The antenna mast of a feeding boat stands on a bridge of 2 mm stainless sheet, about 90 mm wide fore and aft, which twists too easily. Design a stiffener for its underside.

Use the point on that underside below the mast's centre as the datum. The bridge's two legs go down at the sides, with their inner faces 172 mm to port and starboard and an inside bend radius of 2 mm. Three M5 nuts hang below the sheet on a 23 mm radius, one abeam and two at 30 degrees off the fore-and-aft line; each is 8.7 mm across. You have 40 mm forward, 30 mm aft and 45 mm down.

A 100 N pull at the mast's top gives 63 N m in any direction. Rain and spray get in. 200 a year.

A fore-and-aft pull twists the bridge, with half of the 63 N m going to each leg. Open 2 mm sheet would see about 250 MPa and turn through many degrees. A closed section is what twisting calls for.

So the part is a channel, open side up, that the sheet above closes to a box. It is 58 mm wide and 30 mm high in 1.5 mm stainless 304. The box encloses about 1,700 mm², which brings the shear down to about 6 MPa and makes it some hundreds of times stiffer.

It runs the full 344 mm from leg to leg, so that the box ends on them. The upper corners of its walls are cut back 3 mm to clear the bridge's bends. The width keeps both walls about 3 mm clear of the mast's nuts. An 8 mm hole near each end drains the box.

One laser-cut blank and two bends make it, ready to weld.

The model, in CadQuery:

```python
"""Bridge channel. Welded under the bridge from leg to leg, it takes the mast's moment as a closed box.

Its origin is the middle of its underside, 30 mm below the datum; X runs aft, Y to starboard, Z up.
"""

import cadquery as cq

MEDIUM = 1.5
BRIDGE_T = 2
HULL_Y = 310
RAIL_OFFSET = 137
VENT_D = 4
VENT_Z = 12
CHANNEL_W, CHANNEL_H = 58, 30  # boxed in by this channel, the bridge holds the mast at 16 Hz, over twice the 7.3 Hz at which the boat's paddle wheels beat the water
SIDES = (-1, 1)  # port, starboard

BRIDGE_HALF = HULL_Y - RAIL_OFFSET - BRIDGE_T / 2  # to the inside of a leg

t, relief = MEDIUM, 1.5 * BRIDGE_T
length = 2 * BRIDGE_HALF

inside = (
    cq.Workplane("XY", origin=(0, 0, t))
    .box(CHANNEL_W - 2 * t, length, CHANNEL_H, centered=(True, True, False))
    .edges("|Y and <Z")
    .fillet(t)
)
drains = (
    cq.Workplane("XY")
    .pushPoints([(0, s * (BRIDGE_HALF - VENT_Z)) for s in SIDES])
    .circle(VENT_D)
    .extrude(t)
)  # the holes drain it

channel = (
    cq.Workplane("XY")
    .box(CHANNEL_W, length, CHANNEL_H, centered=(True, True, False))
    .edges("|Y and <Z")
    .fillet(2 * t)
    .cut(inside)
    .edges("|X and >Z")
    .chamfer(relief)
    .cut(drains)
)

result = channel
```
